- Root of a robotic index finger: it swings sideways and carries the knuckle. 100 a year.
- Datum: pivot axis on the palm's face; y along the finger.
- Pivot: fixed brass sleeve, 4 mm. A fixed 6.2 mm boss ends at z = 19, under a guard at z = 23.4.
- Drive: a 4.4 mm peg, z = 17.2 to 21.2, on a 9.5 mm crank. The crank's shaft is 21 mm from the pivot; mid-swing, that line lies 13 degrees off the finger's.
- Stop: a palm block on the servo's side, 4.8 to 9 mm from the axis and 5.6 high. Its end faces, 2.5 mm behind the axis, are turned 21 degrees either way.
- Knuckle: y = 23, z = 13.2, rolled 17 degrees. The next bone's fork is 14 wide, slot 5.6, M2 screw; its heel ends 4.5 behind the hinge, 6 to 8 toward the back.
- Two 0.8 mm lines come from one eye at z = 9.5, 17 mm from the pivot toward the crank's shaft and 11 mm to the side. They leave 5 mm either side of centre; 74 N together, stalled.
- Two 11 mm silicone rings, 4 mm off centre, pull the knuckle straight.
- Beside it: the middle finger's root, its pivot 22 mm away, with a like tail and the same stops.

The line's pull must go into the pivot and must not swing the finger. The root is one ABS piece, filament printed standing on its foot, so the pivot bore is upright and the hinge tongue runs along the layers.

The bore is 4.3 mm and 18.6 mm long, which keeps the finger from rocking. There is 0.4 mm of end play under the boss. A groove leads the lines round a 7.2 mm hub at the back of the pivot. From there two 2 mm bores rise on either side of it, so their pulls balance.

The tail is 3.3 mm thick with a 4.7 mm slot. It tapers to 8 mm to clear the middle finger's: with both fingers swung apart to their stops, each tail reaches 9.9 mm toward the other, which leaves 2 mm of the 22. The peg moves from 11.5 to 13.8 mm off the pivot by the stops, and the slot allows 3 mm. Two wings on the foot land on the block at 21 degrees.

The tongue is 5 mm wide in the 5.6 mm fork. An anvil behind it meets the heel and stops the knuckle at straight. Two headed posts hold the rings. The nose is cut back 0.8 mm below the guard.

CAD program (CadQuery, mm):

```python
"""Index root. The pivot is the z axis; z = 0 lies 12 mm above the palm's face."""

from math import radians, sin
import cadquery as cq

FIT = 0.3  # play of printed running and sliding fits
LEAD_IN = 0.5
SLEEVE_D = 4
STOP_R = 9
WING_W = 5
SERVO_TILT, SERVO_DROP = 6, 21  # each spread servo, from its finger's pivot
CRANK_R = 9.5
PEG_D = 4.4
AXIS_H = 12  # z = 0 above the palm's face; a rolled knuckle lies higher
ROOT_L = 23
ROOT_FRONT, ROOT_SETBACK, ROOT_BOSS_D, ROOT_FLOAT, PIVOT_SINK = 9, 13, 9, 0.2, 2.2
ROOT_HUB_D, ROOT_HUB_H, ROOT_NECK = 7.2, 2, 3.5  # the floor of a groove round the back of the pivot
ROOT_MOUTH, ROOT_KNEE, ROOT_BEND_R = (4.7, 2.5), (1.5, 8.3), 5  # a tendon bore rises from abreast of the pivot to the top of the nose
ROOT_NOTCH = (3, 7.8)  # there it ends as an open notch: length and floor
TAIL_T, TAIL_L, TAIL_PLAY = 3.3, 19, 3  # the peg slides TAIL_PLAY along its slot
TAIL_END_W, TAIL_END_R = 8, 4  # each tail tapers, so that it clears its neighbours from stop to stop
GUARD_LOW = 23.4
GUARD_GAP = 0.8
GUARD_BOSS_D = 6.2
BONE_W = 14
BONE_BACK = 6
KNUCKLE_R = 5.5
TONGUE_W = 5
HEEL_L = 4.5
BRIDGE_T = 2
HEEL_R = 1
ANVIL_GAP = 0.1
LAND_SETBACK = 1.5
LINE_D, LINE_X, LINE_BORE = 0.8, 5, 2
LUG_W = 1.6
HOOK_BEFORE = 12.5
HOOK_PAIR_X = 4
HOOK_D, HOOK_HEAD_D, HOOK_NECK, HOOK_H = 3.6, 5.2, 1.8, 3.4
CLEAR_M2 = 2.3
BRIDGE_BACK = BONE_BACK + BRIDGE_T


def bent_rod(corners, radius, d):
    """A rod along a row of points, with each corner rounded."""
    path = cq.Wire.makePolygon(corners)
    path = path.fillet(radius)
    start = cq.Plane(origin=corners[0], normal=corners[1] - corners[0])
    return cq.Workplane(start).circle(d / 2).sweep(path)


def hook():
    """A post on the back of a segment, with a mushroom head that keeps the return band on."""
    neck, head = HOOK_D / 2, HOOK_HEAD_D / 2
    return (
        cq.Workplane("XZ")
        .polyline([
            (0, -BRIDGE_BACK),
            (0, -BRIDGE_BACK - HOOK_H),
            (head, -BRIDGE_BACK - HOOK_H),
            (head, -BRIDGE_BACK - HOOK_NECK - head + neck),
            (neck, -BRIDGE_BACK - HOOK_NECK),
            (neck, -BRIDGE_BACK),
        ])
        .close()
        .revolve(360, (0, 0, 0), (0, 1, 0))
    )


def tongue(reach):
    """It ends round the hinge at the origin; the heel of the next segment clears the land on its back and stops on the anvil behind it."""
    face, land = -HEEL_L - ANVIL_GAP, FIT - BONE_BACK
    web = (
        cq.Workplane("YZ")
        .polyline([
            (-reach, -BONE_BACK),
            (face, -BONE_BACK),
            (face, land),
            (-LAND_SETBACK, land),
            (0, -KNUCKLE_R + 1),
            (0, KNUCKLE_R),
            (-reach, KNUCKLE_R),
        ])
        .close()
        .extrude(TONGUE_W / 2, both=True)
    )
    anvil_l = HOOK_BEFORE + HOOK_HEAD_D / 2 + face
    anvil = (
        cq.Workplane("XY", origin=(0, face - anvil_l, -BRIDGE_BACK))
        .box(BONE_W, anvil_l, BRIDGE_T, centered=(True, False, False))
        .edges(">Y and <Z")
        .fillet(HEEL_R)  # the return band rides over this edge
    )
    return (
        cq.Workplane("YZ")
        .circle(KNUCKLE_R)
        .extrude(TONGUE_W / 2, both=True)
        .union(web)
        .cut(cq.Workplane("YZ").circle(CLEAR_M2 / 2).extrude(TONGUE_W, both=True))
        .edges("%CIRCLE")
        .edges(cq.selectors.RadiusNthSelector(0))
        .chamfer(FIT)
        .union(anvil)
    )


def knuckle_place(length, roll):
    """In a root: the hinge of its knuckle. A rolled one is raised, so that its lower band post clears the palm."""
    return cq.Location((0, length, HOOK_PAIR_X * sin(radians(abs(roll)))), (0, 1, 0), roll)


def root_bore(knuckle, side):
    """A tendon bore in a root: its mouth abreast of the pivot, its knee, and a point past the nose."""
    knee = knuckle * cq.Location((side * LINE_X, -ROOT_SETBACK - ROOT_KNEE[0], ROOT_KNEE[1]))
    end = knee * cq.Location((0, ROOT_BEND_R, 0))
    return (
        cq.Vector(side * ROOT_MOUTH[0], 0, ROOT_MOUTH[1]),
        cq.Vector(*knee.toTuple()[0]),
        cq.Vector(*end.toTuple()[0]),
    )


length, lean, roll = ROOT_L, 19, 17
knuckle = knuckle_place(length, roll)
half, hub, foot = BONE_W / 2, ROOT_HUB_D / 2, AXIS_H - BONE_BACK - ROOT_FLOAT
tail_angle = lean - SERVO_TILT

part = (
    cq.Workplane("XY", origin=(0, 0, -BONE_BACK))
    .circle(half)
    .extrude(BONE_BACK + ROOT_FRONT)
    .union(
        cq.Workplane("XY", origin=(0, 0, -BONE_BACK))
        .box(BONE_W, ROOT_NECK, BONE_BACK + ROOT_FRONT, centered=(True, False, False))
    )
)

# the nose, and a ledge over the anvil
nose_plane = cq.Plane(knuckle * cq.Location((0, -length, -BONE_BACK)))
part = part.union(
    cq.Workplane(nose_plane)
    .box(BONE_W, length - ROOT_SETBACK, BONE_BACK + ROOT_FRONT, centered=(True, False, False))
).union(
    cq.Workplane(nose_plane)
    .box(BONE_W, length - HOOK_BEFORE + HOOK_HEAD_D / 2, 3, centered=(True, False, False))
)

# the strands pass the pivot on either side, so that their pull doesn't swing the digit
flank = ROOT_HUB_H / 2 + half - hub + LEAD_IN
part = part.cut(
    cq.Workplane("XZ", origin=(0, 0, ROOT_MOUTH[1]))
    .polyline([
        (hub, ROOT_HUB_H / 2),
        (hub, -ROOT_HUB_H / 2),
        (half + LEAD_IN, -flank),
        (half + LEAD_IN, flank),
    ])
    .close()
    .revolve(180, (0, 0, 0), (0, -1, 0))
)

# a slotted tail for the crank's peg
slot = (
    cq.Workplane("XY", origin=(0, CRANK_R - SERVO_DROP + (FIT - TAIL_PLAY) / 2, ROOT_FRONT))
    .slot2D(TAIL_PLAY + PEG_D + FIT, PEG_D + FIT, 90)
    .extrude(-TAIL_T)
)
plate = (
    cq.Workplane("XY", origin=(0, 0, ROOT_FRONT))
    .polyline([(half, 0), (-half, 0), (-TAIL_END_W / 2, -TAIL_L), (TAIL_END_W / 2, -TAIL_L)])
    .close()
    .extrude(-TAIL_T)
    .edges("|Z and <Y")
    .fillet(TAIL_END_R)
    .cut(slot)
)
part = part.union(plate.rotate((0, 0, 0), (0, 0, 1), tail_angle))

# the foot, with two wings that stop the swing
foot_plane = cq.Workplane("XY", origin=(0, 0, -BONE_BACK))
wings = (
    foot_plane.rect(2 * STOP_R, WING_W)
    .extrude(-foot)
    .intersect(foot_plane.circle(STOP_R - FIT).extrude(-foot))
    .union(foot_plane.circle(ROOT_BOSS_D / 2).extrude(-foot))
)
part = part.union(wings.rotate((0, 0, 0), (0, 0, 1), tail_angle))

part = part.union(cq.Workplane(obj=tongue(ROOT_SETBACK + 1).val().moved(knuckle)))
for x in (-HOOK_PAIR_X, HOOK_PAIR_X):
    place = knuckle * cq.Location((x, -HOOK_BEFORE, 0))
    part = part.union(cq.Workplane(obj=hook().val().moved(place)))

part = part.cut(
    cq.Workplane("XY").circle((SLEEVE_D + FIT) / 2).extrude(2 * AXIS_H, both=True)
).cut(
    cq.Workplane("XY", origin=(0, 0, ROOT_FRONT - PIVOT_SINK))
    .circle((GUARD_BOSS_D + 2 * FIT) / 2)
    .extrude(ROOT_FRONT)
)

# a rolled nose is cut back under the guard
part = part.cut(
    cq.Workplane("XY", origin=(0, 0, GUARD_LOW - GUARD_GAP - AXIS_H))
    .circle(half + GUARD_GAP)
    .extrude(ROOT_FRONT)
)

for side in (-1, 1):
    mouth, knee, end = root_bore(knuckle, side)
    rise = (knee - mouth).normalized()
    start = mouth - rise * LINE_D
    part = part.cut(bent_rod([start, knee, end], ROOT_BEND_R, LINE_BORE))
    funnel = cq.Solid.makeCone(LINE_BORE / 2 + LEAD_IN, LINE_BORE / 2 - FIT, 2 * LINE_BORE, start, rise)
    part = part.cut(cq.Workplane(obj=funnel))

for x in (-LINE_X, LINE_X):
    notch_plane = cq.Plane(knuckle * cq.Location((x, -ROOT_SETBACK, ROOT_NOTCH[1])))
    part = part.cut(
        cq.Workplane(notch_plane)
        .box(LUG_W, 2 * ROOT_NOTCH[0], ROOT_FRONT, centered=(True, True, False))
    )

result = part
```
